A battery of up to 1.8 kg is strapped on the top plate of a quadcopter and must not slide when the aircraft pitches, rolls or brakes. Two pads lie between plate and battery. Datum: middle of the pad, y along the aircraft; mm.

- The plate is flat and 25.3 wide at the narrower place.
- Two screw heads, 5.7 in diameter and 1.65 high, stand on the plate at (±9.5, -19.2). The battery must not rest on them.
- Worst load on one pad: 147 N, pressing down.
- The battery's skin is soft film and may not be cut.
- Sun, rain and cold; the pad stays on the plate when the battery is changed.
- Need: 20,000 a year.

Grip, weather and a soft touch point to rubber, and EPDM stands sun and cold. It is compression moulded, since 20,000 a year repay a simple two-plate mould.

The pad is 25 x 32 mm. It stays inside the plate's edges and ends 0.35 mm short of the screw heads. A 1.5 mm sheet carries ribs 0.8 mm high, so the battery lies 2.3 mm above the plate, 0.65 mm over the heads. The thickness of such a moulding varies by about 0.15 mm either way, so the thinnest pads leave 0.5 mm. A 1 mm sheet is too thin: its gap is 0.15 mm, so the thinnest pads leave none even before the load, and the battery then rests on the heads. Under 147 N the rubber gives up part of the gap; that this stays below 0.5 mm is to be tested.

The 24 ribs run at 45 degrees, so they resist sliding along and across the aircraft alike. They are 1.6 mm apart, 1.1 mm wide at the foot and 0.7 mm at the top. The taper lets them out of the mould, and the flat tops do not cut the battery's film. The back is flat for adhesive.

The part in build123d (millimetres):

```python
"""Battery pad. A thin sheet with slanted ribs that grip the battery."""

import math
from build123d import *

GRIP_W = 25
GRIP_L = 32
GRIP_T = 1.5  # so that even the thinnest mouldings clear the screw heads
GRIP_R = 1
RIBS, RIB_PITCH, RIB_ANGLE, RIB_FOOT, RIB_TOP, RIB_END = 24, 1.6, 45, 1.1, 0.7, 15
RIB_H = 0.8  # the ribs hold the battery clear of the screw heads


def polar(radius, angle):
    return radius * math.cos(math.radians(angle)), radius * math.sin(math.radians(angle))


with BuildPart() as ribs:
    with BuildSketch(Plane((0, 0, GRIP_T), x_dir=polar(1, RIB_ANGLE + 90), z_dir=polar(1, RIB_ANGLE))):
        with GridLocations(RIB_PITCH, 0, RIBS, 1):
            Polygon((-RIB_FOOT / 2, 0), (RIB_FOOT / 2, 0), (RIB_TOP / 2, RIB_H), (-RIB_TOP / 2, RIB_H), align=None)
    extrude(amount=GRIP_L, both=True)
    with BuildSketch(Plane.XY.offset(GRIP_T)):
        Rectangle(GRIP_W - GRIP_R, GRIP_L - GRIP_R)
    extrude(amount=RIB_H, taper=RIB_END, mode=Mode.INTERSECT)
with BuildPart() as pad:
    with BuildSketch():
        RectangleRounded(GRIP_W, GRIP_L, GRIP_R)
    extrude(amount=GRIP_T)
    add(ribs.part)

result = pad.part
```
